- Turns the pull of a push rod into torque on an aircraft door's hinge tube.
- Datum: the tube's axis, and the plane in which the rod pulls.
- Tube: 39.62 mm in diameter, with two 7.94 cross holes, 12.7 above and below the plane, square to the lever. They are drilled small in tube and lever, then reamed through both together.
- Rod: 5/16 in rod end, 59 from the axis, 11.1 wide, head 22.9 across, held by a 7.92 bolt parallel to the tube.
- Force: 2,550 N, square to the lever, either way, without yielding.
- A bearing sits on the tube from 26.6 above the plane; below, the tube is free for 33.
- Keep it light. Rain and de-icing fluid.
- 400 a year.

The rod end wants support on both sides, so the lever ends in a fork. The gap is 11.2 mm, and its throat lies 12.5 from the eye, which clears the 11.45 radius of the rod's head.

Torque is 2,550 × 0.059 = 150 N m. Two bolts pass it on, each wall taking 150 / (2 × 0.0397) = 1.9 kN. In a 44.4 mm hub the wall is 2.35, and the bearing stress is 101 MPa. That is comfortable in 7075-T6, so steel would only add mass. The hub is 50.8 long, just short of the bearing, and leaves 8.7 of metal beyond each bolt hole.

Side channels turn the arm into an I-section with 3.5 mm flanges and a 4 mm web. Thirty millimetres out, the flanges bend at about 2,550 × 29 / 534 = 140 MPa. A 38 mm radius blends them into the hub.

Channels and fork are open to a disc cutter, so the piece is milled from plate, then anodised and painted. The 7.92 bolts have only 0.02 of play, so their holes are drilled small at first and reamed to the model's 7.94 with the lever on its tube. That leaves bare metal in the holes, so the bolts go in with wet sealant.

The model, in OpenSCAD:

```openscad
// Lever.

$fn = 192;

LEVER_BOLT_HOLE = 7.94;
LEVER_L = 59;
LEVER_W = 20.4;
LEVER_H = 21.7;
LEVER_R = 38;
HUB_D = 44.4;
HUB_BORE = 39.7;
HUB_L = 50.8;
HUB_R = 3;
LEVER_PITCH = 25.4;
// for a 5/16 in rod end: ball 11.1 wide, head 22.9 across
EYE_D = 7.94;
FORK_W = 11.2;
FORK_X = 46.5;
CHANNEL_W = 14.7;
LEVER_WEB = 4;
// the side channels run out in an arc
CHANNEL_X = 35.5;
CHANNEL_R = 17;

reach = 2 * (LEVER_L + LEVER_W);
top = LEVER_H / 2;

function arc(centre, radius, from, to, steps = 32) =
    [for (i = [0:steps])
        let (a = from + (to - from) * i / steps)
        centre + radius * [cos(a), sin(a)]];

// The blend between the hub and an arm of that width.
function blend(width, radius) =
    let (
        y = width / 2 + radius,
        x = sqrt(pow(HUB_D / 2 + radius, 2) - y * y)
    )
    arc([x, y], radius, 180 + atan2(y, x), 270);

// A polygon from its upper half, mirrored about the x axis.
module symmetric(half) {
    polygon(concat(half, [for (i = [len(half) - 1:-1:0]) [half[i][0], -half[i][1]]]));
}

// A round-ended arm of that width, blended into the hub.
module lever_plan(width, radius) {
    symmetric(concat(blend(width, radius), [[LEVER_L, width / 2]]));
    translate([LEVER_L, 0]) circle(d = width);
}

// What stays where the side channels are widest: web and the fork's lugs.
module lever_core() {
    side = LEVER_WEB / 2 + CHANNEL_R;
    symmetric(concat(
        blend(LEVER_WEB, CHANNEL_R),
        arc([CHANNEL_X, side], CHANNEL_R, 270, 360),
        [[LEVER_L + LEVER_W, side]]
    ));
}

// The arm's top and bottom, with the fillets that run up the hub.
module flange() {
    rotate_extrude()
        symmetric(concat(
            [[0, top + HUB_R]],
            arc([HUB_D / 2 + HUB_R, top + HUB_R], HUB_R, 180, 270),
            [[reach, top]]
        ));
}

module channels() {
    linear_extrude(CHANNEL_W, center = true)
        difference() {
            circle(reach);
            lever_core();
        }
}

module web_sides() {
    for (m = [0, 1])
        mirror([0, m, 0])
            translate([CHANNEL_X, LEVER_WEB / 2, -FORK_W / 2])
                cube([reach, reach, FORK_W]);
}

module fork() {
    translate([FORK_X, -reach / 2, -FORK_W / 2])
        cube([reach, reach, FORK_W]);
}

module arm() {
    difference() {
        intersection() {
            flange();
            linear_extrude(2 * HUB_L, center = true)
                lever_plan(LEVER_W, LEVER_R);
        }
        channels();
        web_sides();
        fork();
    }
}

module bore() {
    cylinder(d = HUB_BORE, h = 2 * HUB_L, center = true);
}

module eye() {
    translate([LEVER_L, 0, 0])
        cylinder(d = EYE_D, h = 2 * HUB_L, center = true);
}

module bolts() {
    for (z = [-LEVER_PITCH / 2, LEVER_PITCH / 2])
        translate([0, 0, z])
            rotate([90, 0, 0])
                cylinder(d = LEVER_BOLT_HOLE, h = 2 * HUB_D, center = true);
}

difference() {
    union() {
        cylinder(d = HUB_D, h = HUB_L, center = true);
        arm();
    }
    bore();
    eye();
    bolts();
}
```
